Design the impeller of a 140 mm case fan: 110 m³/h in free air at 1,700 rpm or less, quietly. Heights are from the frame's intake face, which nothing may pass.

- Throat: 67.8 mm radius at its narrowest. Four struts and the 41 mm motor seat begin at 20.5. The rotor settles 0.6 mm toward them over its life.
- Shaft: 2.99 mm steel, its front end at 2.5, with a 3.2 mm knurl to 5.3 and a 2.3 mm groove to 6.3.
- Motor cup: steel, 37 mm across, 15.2 mm high, widening 0.6° a side to the rear. Its 0.8 mm floor starts at 2.8 and has a 14 mm centre hole and three 2.5 mm holes at 11 mm radius. The stator inside the cup starts at 5.5.
- Bearing: an oil seal of 5.2 mm bore from 5.75 to 7.15, and the sleeve from 8.35.

It turns clockwise seen from the struts, with 5 mNm. 200,000 a year.

Nine blades against four struts means that no two blades cross struts together. Each blade covers about 30° of its 40° share, so none overlap in plan and a two-part mould without slides makes them. The material is PBT-GF30, moulded straight over the shaft's knurl and groove.

The tips run at 66 mm radius, 1.8 mm inside the throat. The blades flatten from over 50° at the hub to 24° at the tip, since the tip moves faster through the same stream. Their rear edges start about 1.6 mm from the struts and keep 1.0 mm after the wear. Two notches in each trailing edge, staggered over three blades, are meant to spread the noise; that needs a test.

The hub is 40.6 mm across. It grips the cup with 0.08 mm of press, which centres it. Three studs pass through the cup's floor and are staked with heat, so the hold doesn't rest on the press alone.

Round the shaft, a 4.6 mm nose reaches through the seal and throws off creeping oil.

The model, in FreeCAD:

```python
"""Impeller. It is drawn from the hub's front face, which lies 1.2 mm behind the frame's intake face; z runs toward the struts.
LABEL_Z to SEAL_Z, and HUB_Z, are heights from the intake face."""

import FreeCAD as App
import Part
from FreeCAD import Vector
from math import cos, radians, sin, tan

LEAST_DRAFT = 0.6
SLIP = 0.1
PRESS = 0.08


def polar(r, angle):
    return r * cos(radians(angle)), r * sin(radians(angle))


HEIGHT = 25
LABEL_T = 0.2
BIAS_H = 4
DISC_T = 0.8
WEAR_ROOM = 0.8  # between rotor and bearing, for the dome to bed into the wear disc
SHAFT_D, SHAFT_PLAY, SHAFT_L, HEAD_L, GROOVE_D = 3, 0.01, 17.5, 1.5, 2.3
KNURL_D, KNURL_L, ANCHOR_L = 3.2, 2.8, 1
LOCK_T = 0.8
END_PLAY = 0.35
SLEEVE_L = 9
SEAL_H = 2.4
LABEL_Z = HEIGHT - LABEL_T
HOLDER_Z = LABEL_Z - BIAS_H
DISC_Z = HOLDER_Z - DISC_T
SHAFT_Z = DISC_Z - SHAFT_L
LOCK_Z = DISC_Z - HEAD_L - END_PLAY - LOCK_T
SLEEVE_Z = LOCK_Z - SLEEVE_L
SEAL_Z = SLEEVE_Z - 2 * SLIP - SEAL_H
HUB_Z, HUB_R, HUB_H, HUB_WALL, HUB_EDGE = 1.2, 20.3, 18.3, 1.6, 1.2
BLADES, TIP_R, BLADE_ANGLE, LEAD_Z, EDGE = 9, 66, 11, 1.3, 0.8
BLADE = [(15, -1, 8, 17.4, 0.8, 0.9), (28, -1.7, 13.9, 17.2, 1.4, 0.8), (41, -4.4, 17.1, 16.9, 2, 0.7),
         (54, -9.9, 17.7, 16.5, 2.6, 0.6), (67, -18.5, 15.2, 16, 3.1, 0.5)]
NOTCHES = [((34.5, 15.9), (41.3, 17.1)), ((49.3, 17.8), (54.6, 17.6)), ((39.5, 16.9), (46.2, 17.7))]
NOTCH_DEPTH, NOTCH_L = 2.2, 5
HUB_BOSS_D, NOSE_D = 7, 4.6
HUB_BOSS_H, NOSE_H = SEAL_Z - WEAR_ROOM - HUB_Z, SLEEVE_Z - WEAR_ROOM - HUB_Z
YOKE_D = 37
YOKE_T = 0.8
YOKE_H = 15.2
STUD_D = 2.25
STUD_R = 11
STAKE_D = 4.5
STAKE_H = 0.8
STUDS = [polar(STUD_R, a) for a in (0, 120, 240)]
ORIGIN, Z_AXIS = Vector(0, 0, 0), Vector(0, 0, 1)


def draft(height):
    return height * tan(radians(LEAST_DRAFT))


def turned(*corners):
    """A body of revolution about z, from the (r, z) corners of its half section."""
    points = [Vector(r, 0, z) for r, z in corners]
    return Part.Face(Part.makePolygon(points + points[:1])).revolve(ORIGIN, Z_AXIS, 360)


def bowed(start, end, sag):
    """An arc across x, which rises by sag to the left of its chord."""
    chord = end - start
    left = Vector(0, -chord.z, chord.y).normalize()
    return Part.Arc(start, (start + end) * 0.5 + left * sag, end).toShape()


def make_blade():
    """One blade along x, concave toward the struts, with blunt edges."""
    sections, e = [], EDGE / 2
    for x, lead, trail, high, camber, belly in BLADE:
        p = [
            Vector(x, lead + EDGE, LEAD_Z - e),
            Vector(x, trail, high - e),
            Vector(x, trail, high + e),
            Vector(x, trail - EDGE, high + e),
            Vector(x, lead, LEAD_Z + e),
            Vector(x, lead, LEAD_Z - e),
        ]
        sections.append(Part.Wire([
            bowed(p[0], p[1], -camber - belly / 2),
            Part.makeLine(p[1], p[2]),
            Part.makeLine(p[2], p[3]),
            bowed(p[3], p[4], camber - belly / 2),
            Part.makeLine(p[4], p[5]),
            Part.makeLine(p[5], p[0]),
        ]))
    return Part.makeLoft(sections, True, False, False, 8)


def under_blade():
    """The room under a blade, up to its middle; it falls away behind the trailing edge. The mould parts on it."""
    sections = []
    for x, lead, trail, high, camber, _ in BLADE:
        p = [
            Vector(x, lead + EDGE / 2, LEAD_Z),
            Vector(x, trail - EDGE / 2, high),
            Vector(x, trail + 0.4, high),
            Vector(x, trail + 1.6, -1),
            Vector(x, lead + EDGE / 2, -1),
        ]
        sections.append(Part.Wire([
            bowed(p[0], p[1], -camber),
            Part.makeLine(p[1], p[2]),
            Part.makeLine(p[2], p[3]),
            Part.makeLine(p[3], p[4]),
            Part.makeLine(p[4], p[0]),
        ]))
    return Part.makeLoft(sections, True, False, False, 8)


def make_shaft():
    """The shaft, with a knurled, grooved end for the hub."""
    r, knurl, groove = (SHAFT_D - SHAFT_PLAY) / 2, KNURL_D / 2, GROOVE_D / 2
    anchor = KNURL_L + ANCHOR_L
    return turned((0, SHAFT_L), (r, SHAFT_L), (r, anchor), (groove, anchor), (groove, KNURL_L), (knurl, KNURL_L),
                  (knurl, 0.2), (knurl - 0.2, 0), (0, 0))


staked = True  # as fitted, with the heads formed; False gives the plain studs, as moulded

plain, shaft, lean = make_blade(), make_shaft(), draft(HUB_H)
# the hub's draft runs upward over the blades, and downward under them
ring = turned((HUB_R - 1, LEAD_Z), (HUB_R + 0.1, LEAD_Z), (HUB_R + 0.1 + lean, HUB_H), (HUB_R - 1, HUB_H))
pad = under_blade().common(ring.rotated(ORIGIN, Z_AXIS, 180))  # turned to keep the ring's seam off the pad

hub = Part.makeCone(HUB_R, HUB_R - lean, HUB_H)
impeller = hub.makeFillet(HUB_EDGE, [edge for edge in hub.Edges if edge.BoundBox.ZMax < 0.01])
for k, notches in enumerate(NOTCHES):
    blade = plain
    for x, y in notches:
        corners = [(0, NOTCH_DEPTH), (0, -NOTCH_DEPTH), (2 * NOTCH_L, NOTCH_DEPTH), (0, NOTCH_DEPTH)]
        outline = Part.makePolygon([Vector(x + dx, y + dy, 0) for dx, dy in corners])
        blade = blade.cut(Part.Face(outline).extrude(Vector(0, 0, HEIGHT)))
    blade = blade.fuse(pad)
    for n in range(k, BLADES, len(NOTCHES)):
        impeller = impeller.fuse(blade.rotated(ORIGIN, Z_AXIS, BLADE_ANGLE + n * 360 / BLADES))
impeller = impeller.common(
    Part.makeCylinder(TIP_R, 2 * HEIGHT, Vector(0, 0, -HEIGHT)).rotated(ORIGIN, Z_AXIS, BLADE_ANGLE + 180 / BLADES)
)

# Hollow with the shaft's boss, whose nose throws creeping oil into the seal; the yoke has the draft of its seat
grip, boss, nose, mouth = (YOKE_D - PRESS) / 2, HUB_BOSS_D / 2, NOSE_D / 2, HUB_WALL + YOKE_H
impeller = impeller.cut(
    turned((0, NOSE_H), (nose, NOSE_H), (nose + 0.03, HUB_BOSS_H + 0.2), (nose + 0.25, HUB_BOSS_H), (boss - 0.3, HUB_BOSS_H),
           (boss, HUB_WALL + 0.6), (boss + 0.6, HUB_WALL), (grip - 0.6, HUB_WALL), (grip + draft(0.6), HUB_WALL + 0.6),
           (grip + draft(YOKE_H), mouth), (grip + 0.5, HUB_H), (0, HUB_H))
)
impeller = impeller.cut(shaft.translated(Vector(0, 0, SHAFT_Z - HUB_Z)))

# Three studs key the yoke, and are staked over its floor with heat
stud_h = YOKE_T if staked else YOKE_T + 1.5 * STUD_D
stud = Part.makeCone(STUD_D / 2, STUD_D / 2 - draft(stud_h), stud_h)
if staked:
    stud = stud.fuse(Part.makeCylinder(STAKE_D / 2, STAKE_H, Vector(0, 0, YOKE_T)))
for x, y in STUDS:
    impeller = impeller.fuse(stud.translated(Vector(x, y, HUB_WALL)))

result = impeller.removeSplitter()
Part.show(result)
```
